- Two of these carry the engine of a mini dumper, one under each row of rubber mounts.
- Each lies across a tray 384 mm wide inside, against the underside of its 4.76 mm deck, and is fixed to both.
- Each row has two M8 studs, 150 mm to the right and 46 mm to the left of the tray's centreline. They stick out 23 mm below the mounts and take lock nuts 9.2 mm high.
- The front row is 59 mm behind the tray's front wall. Under it a brace runs along that wall, 45 mm wide, with its top 40 mm below the deck. The front bearer must also stand on this brace, to close the tray's front into a box.
- Engine and pump weigh about 30 kg and vibrate.
- 1,000 a year, preferably all alike.

The 40 mm between deck and brace is the height of a stock angle, so I use 40 × 4 mm angle in S235, sawn to 384 mm and welded in. One leg lies flat under the deck and the other hangs down.

The holes are 24 mm from the heel. In front this puts the hanging leg 35 to 39 mm behind the wall, which is over the brace, and it leaves 20 mm from the stud to the leg for a socket. Deck and angle are 8.8 mm together, so 14 mm of stud remains for the lock nut.

The rear bearer is the same piece turned round, which swaps left and right. It therefore has four 9 mm holes, at 46 and 150 mm on both sides of the middle, and uses two. Strength isn't critical: even 300 N at mid-span gives only about 19 MPa.

The model, in OpenSCAD:

```openscad
// Engine bearer, drawn upside down: z = 0 lies against the deck, and the hanging leg points up. x runs across the tray, from its middle.

$fn = 96;
eps = 0.01;

HEAVY = 7.94;
CLEAR_8 = 9;  // clearance hole
SIDES = [-1, 1];  // right, left
TRAY_Y = 200;
ANGLE = [40, 4];  // leg and wall of the engine bearers
ENGINE_Y = -60;
FEET_Y = [-90, 106];
BEARER_GAUGE = 24;  // from a bearer's heel to its holes

// A length of angle section along x, its heel on the axis.
module angle_bar(length) {
    leg = ANGLE[0];
    wall = ANGLE[1];
    rotate([90, 0, 90])
        linear_extrude(length, center = true)
            polygon([[0, 0], [leg, 0], [leg, wall], [wall, wall], [wall, leg], [0, leg]]);
}

BEARER_L = 2 * (TRAY_Y - HEAVY);
BEARER_HOLES = [for (s = SIDES, y = FEET_Y) [s * (ENGINE_Y + y), BEARER_GAUGE]];

// Lies under a row of rubber mounts, takes their studs, and carries the engine to the tray's sides; drilled to fit either way round
module bearer() {
    difference() {
        angle_bar(BEARER_L);
        for (p = BEARER_HOLES)
            translate([p[0], p[1], -eps])
                cylinder(d = CLEAR_8, h = ANGLE[1] + 2 * eps);
    }
}

bearer();
```
